This part moves a small lifting unit by 30 µm in X and in Y, without friction or turning. Quantity: 300 a year.

Datum: pocket centre, y to the rear. The pocket is 42 mm across flats with 8 mm corners; its rear wall, y = 21, locates you. Its floor is open under all that moves. Height is 5 mm at most.

Mates:
- M2 screws from below at (±17.7, -12.7) and (±8.4, 19.1)
- lifting unit, on the moving output: 2 mm dowels at (±3, 10.1), M2 at (±7, 10.1)
- its lift stop, M2, at (6.8, -12.3); its push stop lands at (-3.7, -12.3)
- cable entry, on fixed metal: M2 at (±5.6, 19.1)
- M2.5 earth screw, rear centre

Each axis gets a piezo stack, 3 x 3 x 10 mm, 10 µm free stroke, 47 N/µm. It needs 90 to 270 N of preload, through a 3.2 x 4 mm block, a 2 mm ball and an M2.5 x 0.2 screw. Strain gauges, 7.5 x 4 mm, must read each motion. Expect 80 N by hand in any direction, and -20 to 80 °C.

Both axes are nested in one 5 mm plate of 17-4PH. It is milled, aged, ground and then wire-eroded with 0.4 mm slots, so the thin webs are cut last.

Each stack pushes a lever with arms of 2.5 and 13 mm, a ratio of 5.2: 52 µm before losses.

Each block hangs on four leaves, 0.3 x 8.2 mm, set far apart against turning. They give 193 N/mm. Bent 0.1 mm by the fine screw, they press 193 x 0.1 x 5.2 = 100 N on the stack, and the lever's webs and link add about 30. With 30 µm of travel on top, leaf stress is 343 MPa, before the stress raised at the roots.

Pushed away from a stack, the tabs meet lugs at 0.26 mm of bend and 686 MPa; yield is 1,170. A downward push is still to be tested.

Windows beside one leaf of each axis give room for its gauge. Holes of 3 mm behind the preload threads admit the key. Root corners are rounded by 0.15 mm where there is room.

The part in CadQuery (millimetres):

```python
"""XY flexure."""

import cadquery as cq

CORE = {2: 1.6, 2.5: 2.05}
RUN_OUT = 0.7  # drilled beyond a blind thread
DOWEL_TIGHT = 1.99
BODY = 45
WALL, POCKET_CORNER, POCKET_R = 1.5, 8, 3
REAR_BAR_Y = 19.1
FRAME_SCREWS = [(side * x, y) for x, y in ((17.7, -12.7), (8.4, REAR_BAR_Y)) for side in (-1, 1)]  # from below, through the pocket's floor
STACK, STACK_L = 3, 10
BLOCK_L = 4
BLOCK_ROOM = STACK_L + BLOCK_L + 0.5
SET_D = 2.5
ACCESS_D = 3
PIVOT_ARM, LINK_ARM = 2.5, 10.5
WEB_T, WEB_L, LINK_T, LINK_L, PAD_T = 0.35, 1.5, 0.4, 3, 1
LEVER_W, TIP_W, HEEL, TIP = 3.5, 1.5, PIVOT_ARM + 0.6, LINK_ARM + 0.6
LEVER_PLAN = [(0, -HEEL), (LEVER_W / 2, -HEEL), (LEVER_W, -1), (LEVER_W, 2), (TIP_W, TIP), (0, TIP)]
BAY_L, BAY_W, THREAD_L = WEB_L + PAD_T + BLOCK_ROOM, 3.8, 4.8
X_LEVER, Y_LEVER = cq.Vector(11, -16), cq.Vector(-11.5, -4.8)
X_DRIVE, Y_DRIVE = cq.Location(X_LEVER), cq.Location(Y_LEVER, cq.Vector(0, 0, 1), -90)
XY, XY_T = 41.5, 5
XY_REAR = BODY / 2 - WALL  # this edge bears on the wall
SLOT, ROOT_R, STOP_GAP = 0.4, 0.15, 0.26  # a lug one kerf behind each tab takes an overload
LEAF_T, LEAF_L, X_TAB, Y_TAB = 0.3, 8.2, 5, 4
MIDDLE_HALF, MIDDLE_Y, MIDDLE_FRONT, MIDDLE_REAR = 17.7, 0.2, X_LEVER.y + BAY_W / 2, 16.8
X_LEAF_END, X_LEAF_ROOT = MIDDLE_Y - X_TAB / 2, MIDDLE_Y - X_TAB / 2 - LEAF_L  # of the front leaves
MIDDLE_NOTCH = [(X_LEVER.x - SLOT, X_LEVER.y + TIP + SLOT), (13, X_LEVER.y + TIP + SLOT), (16, X_LEAF_END), (MIDDLE_HALF, X_LEAF_END)]
MIDDLE_PLAN = [(-14, -13.3), (-5, -13.3), (-4, MIDDLE_FRONT), (X_LEVER.x - SLOT, MIDDLE_FRONT), *MIDDLE_NOTCH, (MIDDLE_HALF, 12), (13, MIDDLE_REAR),
               (-13.7, MIDDLE_REAR), (-MIDDLE_HALF, 12.6), (-MIDDLE_HALF, X_LEAF_ROOT + SLOT), (-15.3, X_LEAF_ROOT + SLOT)]
FRONT_TAB, REAR_TAB = cq.Vector(-1.8, -9.4), cq.Vector(1, 12)
INNER_LEFT, INNER_RIGHT = (REAR_TAB.x + side * (LEAF_L + Y_TAB / 2 - SLOT) for side in (-1, 1))
WAIST_LEFT, WAIST_RIGHT, Y_LEAF_END = Y_LEVER.x + TIP + SLOT, 4.8, FRONT_TAB.x - Y_TAB / 2
INNER_PLAN = [(Y_LEAF_END, FRONT_TAB.y), (WAIST_RIGHT, FRONT_TAB.y), (WAIST_RIGHT, -2), (INNER_RIGHT, 7), (INNER_RIGHT, REAR_TAB.y), (INNER_LEFT, REAR_TAB.y),
              (INNER_LEFT, Y_LEVER.y + SLOT), (WAIST_LEFT, Y_LEVER.y + SLOT), (WAIST_LEFT, -6.7), (Y_LEAF_END, -7.5)]
START_D = 1  # holes for the wire in the slots that open into no window
OVER_LEAF = SLOT + LEAF_T + 0.7
START_HOLES = [(side * (MIDDLE_HALF + OVER_LEAF), MIDDLE_Y + X_TAB) for side in (-1, 1)]
START_HOLES += [(tab.x + Y_TAB, tab.y + side * OVER_LEAF) for tab, side in ((FRONT_TAB, -1), (REAR_TAB, 1))]
START_HOLES += [(12, MIDDLE_REAR + SLOT / 2), (WAIST_RIGHT + SLOT / 2, -3)]
Z_SCREWS, Z_DOWELS = ([(side * x, 10.1) for side in (-1, 1)] for x in (7, 3))
LIFT_STOP = (6.8, -12.3)
CLAMP_SCREW_PITCH = 11.2
CLAMP_SCREWS = [(side * CLAMP_SCREW_PITCH / 2, 0) for side in (-1, 1)]
EARTH_DEPTH = XY_REAR - MIDDLE_REAR - SLOT
XY_THREADS = [*FRAME_SCREWS, *[(x, REAR_BAR_Y) for x, _ in CLAMP_SCREWS], *Z_SCREWS, LIFT_STOP]


def corners(x0, y0, x1, y1):
    return [(x0, y0), (x1, y0), (x1, y1), (x0, y1)]


def prism(plan):
    return cq.Workplane("XY").polyline(plan).close().extrude(XY_T)


def placed(part, place):
    return cq.Workplane(obj=part.val().moved(place))


def moat(plan):
    """The slot that frees a block."""
    return cq.Workplane("XY").polyline(plan).close().offset2D(SLOT, "intersection").extrude(XY_T).cut(prism(plan))


def roots(slot):
    """The corners of a slot that are inside corners of the metal, and have room for a radius."""
    body = cq.Workplane(obj=slot)
    rim = body.faces("<Z").edges().vals()
    found = []
    for edge in body.edges("|Z").vals():
        at = edge.Center()
        foot = cq.Vector(at.x, at.y, 0)
        sides = [side for side in rim if side.distance(edge) < 1e-4]
        if min(side.Length() for side in sides) <= ROOT_R:
            continue
        inward = cq.Vector(0, 0, 0)
        for side in sides:
            inward = inward + (side.Center() - foot).normalized()
        if inward.Length > 1e-3 and slot.isInside(at + inward * 0.05):
            found.append(edge)
    return found


def xy_slots():
    """The slots and windows that the wire takes out of the XY flexure."""
    z = cq.Vector(0, 0, 1)
    tabs = [(cq.Location(cq.Vector(side * MIDDLE_HALF, MIDDLE_Y), z, -90 * side), X_TAB) for side in (-1, 1)]
    tabs += [(cq.Location(FRONT_TAB, z, 180), Y_TAB), (cq.Location(REAR_TAB), Y_TAB)]
    slots = moat(MIDDLE_PLAN).union(moat(INNER_PLAN))

    # windows for the two gauges, and beside the Y stack
    slots = (
        slots.union(prism([(X_LEVER.x, X_LEAF_ROOT), (MIDDLE_HALF + SLOT, X_LEAF_ROOT), *reversed(MIDDLE_NOTCH)]))
        .union(prism(corners(Y_LEAF_END - LEAF_L, FRONT_TAB.y, Y_LEAF_END, Y_LEVER.y)))
        .union(prism(corners(Y_LEVER.x, Y_LEVER.y, INNER_LEFT, Y_LEVER.y + BAY_L)))
    )

    for place, tab in tabs:  # two slots leave two leaves, which meet at the block's tab
        half = LEAF_L + tab / 2
        for y in (0, SLOT + LEAF_T):
            slots = slots.union(placed(prism(corners(-half, y, half, y + SLOT)), place))
        for y in (0, SLOT + LEAF_T + STOP_GAP):  # tab and stop lug
            slots = slots.cut(placed(prism(corners(-tab / 2, y, tab / 2, y + SLOT)), place))

    link_half = LINK_T / 2 + SLOT
    openings = [
        moat(LEVER_PLAN),
        prism(corners(-BAY_L, -BAY_W / 2, 0, BAY_W / 2)),
        prism(corners(-WEB_L, -HEEL - SLOT, 0, 0)),
        prism(corners(-LINK_L, LINK_ARM - link_half, 0, LINK_ARM + link_half)),
    ]
    metal = [
        prism(LEVER_PLAN),
        prism(corners(-LINK_L, LINK_ARM - LINK_T / 2, 0, LINK_ARM + LINK_T / 2)),  # link
        prism(corners(-WEB_L, -PIVOT_ARM - WEB_T / 2, 0, -PIVOT_ARM + WEB_T / 2)),  # pivot
        prism(corners(-WEB_L, -WEB_T / 2, 0, WEB_T / 2)),  # decoupling neck
        prism(corners(-WEB_L - PAD_T, -STACK / 2, -WEB_L, STACK / 2)),  # pad for the stack
    ]
    for drive in (X_DRIVE, Y_DRIVE):
        for part in openings:
            slots = slots.union(placed(part, drive))
    for drive in (X_DRIVE, Y_DRIVE):
        for part in metal:
            slots = slots.cut(placed(part, drive))
    return slots


flexure = (
    prism(corners(-XY / 2, -XY / 2, XY / 2, XY_REAR))
    .edges("|Z").chamfer(POCKET_CORNER)
    .edges("|Z").fillet(POCKET_R)
)
for slot in xy_slots().solids().vals():
    flexure = flexure.cut(cq.Workplane(obj=slot.fillet(ROOT_R, roots(slot))))

for points, diameter in ((START_HOLES, START_D), (Z_DOWELS, DOWEL_TIGHT), (XY_THREADS, 2)):
    flexure = flexure.cut(cq.Workplane("XY").pushPoints(points).circle(diameter / 2).extrude(XY_T))

# earth thread
rear = cq.Workplane("XZ", origin=(0, XY_REAR, XY_T / 2))
flexure = flexure.cut(rear.circle(2.5 / 2).extrude(EARTH_DEPTH))
rear = cq.Workplane("XZ", origin=(0, XY_REAR, XY_T / 2))
flexure = flexure.cut(rear.circle(CORE[2.5] / 2).extrude(EARTH_DEPTH + RUN_OUT))

# preload thread, and the way in for its key
thread = cq.Workplane("YZ", origin=(-BAY_L, 0, XY_T / 2)).circle(SET_D / 2).extrude(-THREAD_L)
access = cq.Workplane("YZ", origin=(-BAY_L - THREAD_L, 0, XY_T / 2)).circle(ACCESS_D / 2).extrude(-XY / 2)
for drive in (X_DRIVE, Y_DRIVE):
    flexure = flexure.cut(placed(thread, drive)).cut(placed(access, drive))

result = flexure
```
